In the robot's head a ball screw lifts a shaft that also turns. This block steadies the screw's lower end and carries the turning axis's end stop and home sensor. Datum: the shaft's axis; x across, y rearwards, z up from the head cover's lower edge.

- Back plate: a pocket 28.1 mm wide, floor at y 73.5, with M4 screws from behind at x 0, z 85 and 105.
- Screw: 8 mm journal at y 41, z 110 to 118, in a 688 bearing (8 × 16 × 5). It must be free to grow lengthwise.
- Hub on the shaft: radius 20, top at z 103. Its stop pins reach radius 30 at z 98, and its flag radius 30 at z 69.
- Stop: a 5 mm pin at y 25, reaching down to z 96. The hub strikes it with 1.8 N·m.
- Sensor: M3 holes 19 mm apart, 12 mm high, slot level with the flag.

The lift comes down to z 121. Make 120 a year.

Three jobs at three heights give the block a C-shaped side view, milled from 6061 bar: an arm above the hub, a foot for the sensor, and a web between them.

The arm spans z 104 to 116, 1 mm above the hub and 5 mm below the lift. The bearing presses into a seat 5 mm deep from the top; the 13 mm bore below leaves a lip under its outer ring. The journal slides in the inner ring, so the screw can grow.

The stop pin presses through the arm's full 12 mm. At 25 mm radius, 1.8 N·m makes 72 N, acting 6 mm below the arm: 35 MPa in the pin.

The web starts at y 54, 6.5 mm behind the bore, so its 5 mm root radius stays clear of the bore. The foot's face at y 37 puts the sensor's slot round the flag. The block is 28 mm wide, and the pocket lines it up.

CAD program (build123d, mm):

```python
"""Floating bearing block. Steadies the screw's lower end, and carries the R axis's home sensor and stop."""

from build123d import *

def grid(first, second):
    return [(a, b) for a in first for b in second]


def pair(half, middle=0):
    return (middle - half, middle + half)


PITCH = {2: 0.4, 3: 0.5, 4: 0.7, 5: 0.8, 6: 1.0, 8: 1.25, 10: 1.5}
THREAD_DEPTH = {3: 8, 4: 11, 5: 13, 6: 15}
BEARINGS = {"685": (5, 6.9, 11, 5), "688": (8, 10.6, 16, 5), "608": (8, 12.5, 22, 7), "6001": (12, 17.1, 28, 8), "6805": (25, 28.8, 37, 7)}  # bore, inner ring, outside, width
PRESS = 0.02
LIGHT_PRESS = 0.012
LEAD_IN = 0.4
PLATE = 12
DOWEL_D = 5
SENSOR_SCREWS = grid(pair(9.5), [0])
HOOD_Y = (-43, 84)
BACK_Y = HOOD_Y[1] - PLATE
SCREW_Y = 41
POCKET_Y = BACK_Y + 1.5
FLOAT_Z, FLOAT_HALF, FLOAT_FOOT, FLOAT_SCREWS = (104, 116), 14, 62, grid([0], (85, 105))
FLOAT_WEB_Y, FLOAT_ROOT = 54, 5  # the web's rounded root stays clear of the screw's bore
R_HOME_Y = 37
R_HOME_Z = 69
R_STOP_Y = 25
WAYS = {"+X": (1, 0, 0), "-X": (-1, 0, 0), "+Y": (0, 1, 0), "-Y": (0, -1, 0), "+Z": (0, 0, 1), "-Z": (0, 0, -1)}
CUT = Mode.SUBTRACT
DOWN = (Align.CENTER, Align.CENTER, Align.MAX)


def seats(way, level, points):
    """Places on the face that looks along way and lies at level. Points give the other two coordinates, in the order x, y, z."""
    k = "XYZ".index(way[1])
    return [Location(Plane((*p[:k], level, *p[k:]), x_dir=(0, 1, 0) if k == 0 else (1, 0, 0), z_dir=WAYS[way])) for p in points]


def around(middle, points):
    return [(middle[0] + a, middle[1] + b) for a, b in points]


def across(axis):
    return {"X": Plane.YZ, "Y": Plane.XZ, "Z": Plane.XY}[axis]


def pull(sketch, axis, span, mode=Mode.ADD):
    """Extrudes a sketch drawn across the axis, between the two ends of span."""
    way = Vector(WAYS["+" + axis])
    extrude(sketch.moved(Pos(way * min(span))), amount=max(span) - min(span), dir=way, mode=mode)


def prism(axis, span, corners, mode=Mode.ADD):
    """An outline extruded along the axis; a corner's third number is its radius."""
    with BuildSketch(across(axis)) as outline:
        Polygon(*[c[:2] for c in corners], align=None)
        for a, b, radius in [c for c in corners if len(c) == 3 and c[2]]:
            fillet(outline.vertices().sort_by_distance((a, b, 0))[0], radius)
    pull(outline.sketch, axis, span, mode)


def bore(places, d, depth):
    with Locations(*places):
        Cylinder(d / 2, depth, align=DOWN, mode=CUT)


def seat(places, d, depth):
    """A fitting bore with its lead-in."""
    bore(places, d, depth)
    with Locations(*places):
        Cone(d / 2, d / 2 + LEAD_IN, LEAD_IN, align=DOWN, mode=CUT)


def tapped(places, m, depth=None):
    """A blind thread, drilled three pitches deeper."""
    depth = depth or THREAD_DEPTH[m]
    bore(places, m, depth)
    bore(places, m - PITCH[m], depth + 3 * PITCH[m])


(low, high), (_, _, outside, width) = FLOAT_Z, BEARINGS["688"]
with BuildPart() as housing:
    prism("X", pair(FLOAT_HALF), [(POCKET_Y, FLOAT_FOOT), (POCKET_Y, high), (R_STOP_Y - 6, high), (R_STOP_Y - 6, low), (FLOAT_WEB_Y, low, FLOAT_ROOT), (FLOAT_WEB_Y, R_HOME_Z + 9, FLOAT_ROOT), (R_HOME_Y, R_HOME_Z + 9), (R_HOME_Y, FLOAT_FOOT)])
    bore(seats("+Z", high, [(0, SCREW_Y)]), outside - 3, high - low)
    seat(seats("+Z", high, [(0, SCREW_Y)]), outside - LIGHT_PRESS, width)
    seat(seats("+Z", high, [(0, R_STOP_Y)]), DOWEL_D - PRESS, high - low)
    tapped(seats("+Y", POCKET_Y, FLOAT_SCREWS), 4)
    tapped(seats("-Y", R_HOME_Y, around((0, R_HOME_Z), SENSOR_SCREWS)), 3)

result = housing.part
```
